- 120 a year.
- This pad passes a clamping bolt's force to the wall of an upright square tube on a sewer carriage.
- Bolt: it comes through a fixed bar. Its 12 mm shoulder, chamfered 0.6, presses on the pad, and its 8 mm point, 5.7 mm long, goes on through the pad into a hole of 8.5 in the tube.
- The point must enter the tube's 2 mm wall but not stand out inside, where a post slides.
- Tube: the flat of its face is 20 mm wide.
- The gap between bar and tube varies from 4.6 to 5.4 mm. The pad is slipped into it from above, with the bar in place.
- Load: up to 5 kN when a guide wheel catches.
- Wet, with sewage.

The thickness follows from two limits. Under 3.7 mm, the bolt's point would stand out inside the tube; over 4.6, the pad wouldn't go into the tightest gap. At 4 mm the point stands 1.7 in the wall, and the bolt's thread takes up the 0.6 to 1.4 that is left.

The outside is 20 mm, all that the tube's flat offers. Less the 8.5 bore, that spreads 5 kN over 257 mm², or about 20 MPa. The bare shoulder round the tube's hole would have only 35 mm² and press with about 143 MPa on a thin wall.

It is turned from 304 bar: drilled, parted off and faced to length. The 8.5 bore clears the 8 mm point.

CAD program (CadQuery, mm):

```python
"""Spacer washer."""

import cadquery as cq

CLEAR = {4: 4.5, 5: 5.5, 6: 6.6, 8: 8.5, 10: 10.5, 12: 12.5}  # holes for bolts
SPACER_WASHER_D, SPACER_WASHER_T = 20, 4  # the carrier bolt's shoulder presses it on the sleeve; the thread takes up the 0.6 to 1.4 that the tubes leave
SPACER_WASHER = (SPACER_WASHER_D, CLEAR[8], SPACER_WASHER_T)


def spacer_ring(outside, bore, length):
    return cq.Workplane("XY").circle(outside / 2).circle(bore / 2).extrude(length)


result = spacer_ring(*SPACER_WASHER)
```
